The last gear of a toy's drive turns a cam shaft at 107 rpm but must let go when a child holds the mechanism, at 70 mN m greased and no more than 95 dry. It runs loose on the shaft, 4 mm thick, 11.5 mm from a ten-tooth pinion of module 0.5 with a +0.3 profile shift; from this gear's driving face as datum, the pinion reaches up to 3.2 mm, a hub fixed to the shaft below has ten face teeth, 0.7 mm high with 45° flanks, between 2.8 and 4.4 mm radius, and a spring of 7.4 mm outside diameter and 0.7 mm wire presses down from a collar at 7.4 mm, with 15.6 N when the teeth ride over. The volume is 100,000 a year.

The centre distance and the pinion fix 36 teeth, shifted inward by 0.3 module. The other half of the clutch is moulded on the gear's face: ten teeth, 0.7 mm high, that match the hub's. When they ride over, the whole gear lifts by 0.7 mm. Its rim is 3 mm wide, so 2.5 mm still meets the pinion.

At 95 mN m the rim carries 95/9 = 10.6 N. On 2.5 mm of width, with a form factor near 0.35, that is 24 MPa, well below acetal's yield.

The spring needs 5.2 mm of length, so its seat is sunk to 2.2 mm above the driving face, inside the rim. A 5.9 mm hub rises 2 mm through the coil to centre it, and also lengthens the bore. The bore is 4.15 mm, free enough to turn and slide when the clutch slips.

Injection moulding gives gear, clutch and spring seat in one piece.

The part in build123d (millimetres):

```python
"""Output gear. It idles on the cam shaft, and drives it through the teeth on its face; the clutch spring sits in its recess."""

import math
from build123d import *

DRAFT, PIN_DRAFT = 1, 0.6
MODULE = 0.5
WHEEL_TEETH = 36
SHIFT = 0.3
BACKLASH = 0.06
GEAR_FACE = 2.2
OUTPUT_FACE = 3
CLUTCH_TEETH = 10
CLUTCH_R = 4.6
CLUTCH_TOOTH = 0.7
CLUTCH_HALVES = (14.2, 3.3)
CLUTCH_SPRING_D = 7.4
CLUTCH_SPRING_WIRE = 0.7
SHAFT_PLAY = 0.15
SHAFT_BODY_D = 4


def polar(r, angle, at=(0, 0)):
    return at[0] + r * math.cos(math.radians(angle)), at[1] + r * math.sin(math.radians(angle))


def lean(height, draft=DRAFT):
    return abs(height) * math.tan(math.radians(draft))


def pin(at, tip, root, d, draft=PIN_DRAFT):
    """A boss or a cored hole along z: d across at its tip, wider by the draft at its root."""
    place, length = Plane((*at, tip), x_dir=(1, 0, 0), z_dir=(0, 0, root - tip)), abs(root - tip)
    return Solid.make_cone(d / 2, d / 2 + lean(length, draft), length, place) if draft else Solid.make_cylinder(d / 2, length, place)


def lead_in(at, z, way, d, size=0.3):
    """The chamfer at the mouth z of a hole that opens toward way."""
    return Solid.make_cone(d / 2 - size / 2, d / 2 + 1.2 * size, 1.7 * size, Plane((*at, z - way * 1.5 * size), x_dir=(1, 0, 0), z_dir=(0, 0, way)))


def teeth(count, shift, z0, z1):
    """An involute spur gear with one tooth on +x."""
    pitch, pressure = MODULE * count / 2, math.radians(20)
    base, root, tip = pitch * math.cos(pressure), pitch + MODULE * (shift - 1.25), pitch + MODULE * (shift + 1)
    involute = lambda angle: math.tan(angle) - angle
    thick = MODULE * (math.pi / 2 + 2 * shift * math.tan(pressure)) - BACKLASH
    half = lambda r: math.degrees(thick / (2 * pitch) + involute(pressure) - involute(math.acos(min(base / r, 1))))
    edges = []
    for k in range(count):
        at = lambda r, side, turn=k: (*polar(r, 360 * turn / count + side * half(r)), z0)
        edges += [Edge.make_line(at(root, -1), at(base, -1)), Edge.make_three_point_arc(*(at(r, -1) for r in (base, (base + tip) / 2, tip))), Edge.make_line(at(tip, -1), at(tip, 1)),
                  Edge.make_three_point_arc(*(at(r, 1) for r in (tip, (base + tip) / 2, base))), Edge.make_line(at(base, 1), at(root, 1)), Edge.make_line(at(root, 1), at(root, -1, k + 1))]
    return Solid.extrude(Face(Wire(edges)), (0, 0, z1 - z0))


def face_teeth(count, flanks, root, tip, first):
    """Teeth that stand on a face, from the level root to tip; flanks: radius, half a tooth at its root and at its tip."""
    tooth = Solid.make_loft([Wire.make_polygon([(r, -low, root), (r, low, root), (r, high, tip), (r, -high, tip)]) for r, low, high in flanks], ruled=True)
    return [Rot(0, 0, 360 * (k + first) / count) * tooth for k in range(count)]


def clutch_teeth(root, tip, first):
    return face_teeth(CLUTCH_TEETH, [(r, *(lean(r, half) for half in CLUTCH_HALVES)) for r in (CLUTCH_R - 1.8, CLUTCH_R - 0.2)], root, tip, first)


def bore(z0, z1, d):
    """A through bore with a lead-in at each end."""
    return [pin((0, 0), z0 - 1, z1 + 1, d, 0), lead_in((0, 0), z0, -1, d, 0.2), lead_in((0, 0), z1, 1, d, 0.2)]


with BuildPart() as gear:
    add([teeth(WHEEL_TEETH, -SHIFT, 0, OUTPUT_FACE), *clutch_teeth(0, -CLUTCH_TOOTH, 0)])
    add(pin((0, 0), GEAR_FACE, OUTPUT_FACE + 1, 2 * CLUTCH_R + 3), mode=Mode.SUBTRACT)
    add(pin((0, 0), GEAR_FACE + 2, GEAR_FACE, CLUTCH_SPRING_D - 2 * CLUTCH_SPRING_WIRE - 0.1, 0))
    add(bore(0, GEAR_FACE + 2, SHAFT_BODY_D + SHAFT_PLAY), mode=Mode.SUBTRACT)

result = gear.part
```
